- Holds a magnet ring on the back of an air piston, so that switches outside the cylinder can sense it, and carries the rear bumper.
- Datum: the floor of a recess in the piston, 20 mm across and 2 mm deep.
- The magnet, 38 x 28 x 4 mm, is brittle bonded ferrite. It lies against the piston's back and must not be clamped.
- An M8 x 20 socket screw, head 13 mm across and 8 high, passes through into the rod, whose end lies 4 mm ahead of the datum. It needs 12 mm of thread or more, and its head may reach 11 mm behind the datum.
- A urethane bumper seats 8 mm behind the datum: bore 20.2 mm, inner lip 18.6 mm across and 0.9 thick, held without glue.
- The cylinder's bore is 40 mm. Stops: about 6 kN.
- Yearly need: 8,000.

The magnet must be trapped but never squeezed, and that sets the shape. The screw's force runs through a central pilot into the piston, and the flange stops 4.25 mm from the piston's back. The 4 mm magnet keeps 0.25 mm of play.

- Turned from 6061-T6 bar, with pilot and magnet seat in one chucking, then chromated. Aluminium does not short the magnet's field as steel would.
- The pilot is 19.95 mm across, for the 20 mm recess. The magnet seat is 27.75 mm, again with 0.25 mm of play.
- The flange is 39 mm across: it covers the magnet and stays clear of the bore.
- The screw's head sits in a 14 mm counterbore on a 2.5 mm floor. That leaves 13.5 mm of screw in the rod, and the head ends at 10.5 mm.
- A 20 mm hub with an 18.8 mm neck holds the bumper by a snap.

The part in CadQuery (millimetres):

```python
"""Magnet holder."""

import cadquery as cq

EDGE = 0.3  # broken edges
BUTTON_D, BUTTON_H, BUTTON_NECK_D, BUTTON_NECK_W = 20, 1.9, 18.8, 1  # a bumper snaps over it
PISTON_HOLE_D = 8.4
PILOT_D, PILOT_DEEP, PILOT_PLAY = 20, 2, 0.05
MAGNET_BORE = 28
MAGNET_T = 4
MAGNET_PLAY = 0.25
HOLDER_D, HOLDER_L, HOLDER_FLOOR, HOLDER_CBORE_D = 39, 8, 2.5, 14


def half_section(*points):
    """A turned piece's outline, as (diameter, z) corners."""
    return cq.Workplane("XZ").polyline([(d / 2, z) for d, z in points]).close()


def rims(part, *places):
    """The round edges of a turned piece at (diameter, z)."""
    return part.edges("%CIRCLE").filter(
        lambda e: any(abs(2 * e.radius() - d) < 1e-4 and abs(e.Center().z - z) < 1e-4 for d, z in places))


def button(z, way):
    """Outline of the hub that holds a bumper, from the face at z outward."""
    neck, tip = z + way * BUTTON_NECK_W, z + way * BUTTON_H
    return [(BUTTON_NECK_D, z), (BUTTON_NECK_D, neck), (BUTTON_D, neck), (BUTTON_D, tip)]


HOLDER_PILOT_D, HOLDER_SEAT_D = PILOT_D - PILOT_PLAY, MAGNET_BORE - MAGNET_PLAY
HOLDER_STEP = PILOT_DEEP + MAGNET_PLAY
HOLDER_FLANGE = HOLDER_STEP + MAGNET_T

tip = HOLDER_L + BUTTON_H
holder = half_section(
    (PISTON_HOLE_D, 0), (HOLDER_PILOT_D, 0), (HOLDER_PILOT_D, HOLDER_STEP), (HOLDER_SEAT_D, HOLDER_STEP),
    (HOLDER_SEAT_D, HOLDER_FLANGE), (HOLDER_D, HOLDER_FLANGE), (HOLDER_D, HOLDER_L), *button(HOLDER_L, 1),
    (HOLDER_CBORE_D, tip), (HOLDER_CBORE_D, HOLDER_FLOOR), (PISTON_HOLE_D, HOLDER_FLOOR),
).revolve(360, (0, 0), (0, 1))
holder = rims(
    holder, (HOLDER_PILOT_D, 0), (HOLDER_SEAT_D, HOLDER_STEP), (HOLDER_D, HOLDER_L), (BUTTON_D, tip), (HOLDER_CBORE_D, tip),
).chamfer(EDGE)

result = holder
```
